Inside an inspection bench, a lifting platform rises through a fixed table, and a 49 kg gauge rolls above it. This part is the table.

- Datum: the bench's centre, x right, y to the rear, z from the top of the supports.
- Supports: four 30 mm pillars at (±370, −296) and (±370, 226), for M8 screws.
- The platform passes through, covering x ±290 and y −153 to −12. ISO 13854 asks for 25 mm of finger room all round.
- A catch with an M16 × 1.5 body stands at (−370, −120). It stops the gauge with up to 500 N, 31 mm above z = 0.
- Two steel pads at (±396, −422), for M6 screws, may each be pressed down with 500 N.
- Room: x ±432, front limit y −450. The gauge's lowest point is at z = 28.5.
- 12 a year.

A flat plate covers all these points at one height, so I laser-cut it from 10 mm 6061 and tap it for the pads and the catch. It measures 830 × 694 mm, which leaves 17 mm to each side limit.

The window is 630 × 300 mm. That gives exactly 25 mm at the platform's ends and over 75 mm in front and behind.

The pads set the thickness. They overhang the front pillars by 126 mm, so 500 N gives 63,000 N mm. The side strip there is 85 mm wide, 76 without the screw hole, and its section is 76 × 10² / 6 = 1,267 mm³. That makes 50 MPa. The catch bends its strip far less, and M16 × 1.5 gets more than six turns in the plate.

Two further openings of 660 × 125 mm, in front of the window and behind it, take out 4.5 kg and leave about 6 kg. Their corners are rounded to 20 mm.

The model, in build123d:

```python
"""Table plate."""

from build123d import *

UP = (0, 0, 1)
RIGHT = (1, 0, 0)
REAR = (0, 1, 0)
HANGING = (Align.CENTER, Align.CENTER, Align.MAX)
SIDES = (-1, 1)
CLEAR = {3: 3.4, 4: 4.5, 5: 5.5, 6: 6.6, 8: 9}
TABLE_BEAMS_Y = [-296, 226]
CATCH_AT = (-370, -120)
TABLE_W, TABLE_Y, TABLE_T, TABLE_WINDOW, TABLE_WINDOW_Y = 830, (-443, 251), 10, (630, 300), -80
TABLE_RELIEF, TABLE_RELIEFS_Y = (660, 125), (-312, 158)
PILLARS = [(s * 370, y) for s in SIDES for y in TABLE_BEAMS_Y]
PADS = [(s * 396, -422) for s in SIDES]


def facing(point, way, along=None):
    """A place at a point, with its z along way."""
    return Plane(point, x_dir=along or (REAR if abs(way[0]) == 1 else RIGHT), z_dir=way).location


def on_top(z, points):
    return [facing((x, y, z), UP) for x, y in points]


def drill(places, d, depth):
    with Locations(*places):
        Cylinder(d / 2, depth, align=HANGING, mode=Mode.SUBTRACT)


def slab(length, width, height, corner=0, at=(0, 0, 0)):
    """A block that stands at a point, its upright corners chamfered."""
    with BuildSketch(Plane(at)) as plan:
        Rectangle(length, width)
        if corner:
            chamfer(plan.vertices(), corner)
    extrude(plan.sketch, amount=height)


def window(size, radius, at, depth):
    """Cuts a round-cornered opening upward from a point."""
    with BuildSketch(Plane(at)) as plan:
        RectangleRounded(*size, radius)
    extrude(plan.sketch, amount=depth, mode=Mode.SUBTRACT)


with BuildPart() as plate:
    slab(TABLE_W, TABLE_Y[1] - TABLE_Y[0], TABLE_T, 3, (0, sum(TABLE_Y) / 2, 0))
    window(TABLE_WINDOW, 10, (0, TABLE_WINDOW_Y, 0), TABLE_T)
    for y in TABLE_RELIEFS_Y:
        window(TABLE_RELIEF, 20, (0, y, 0), TABLE_T)
    drill(on_top(TABLE_T, PILLARS), CLEAR[8], TABLE_T)
    drill(on_top(TABLE_T, PADS), 6, TABLE_T)  # M6
    drill(on_top(TABLE_T, [CATCH_AT]), 16, TABLE_T)  # M16 x 1.5

result = plate.part
```
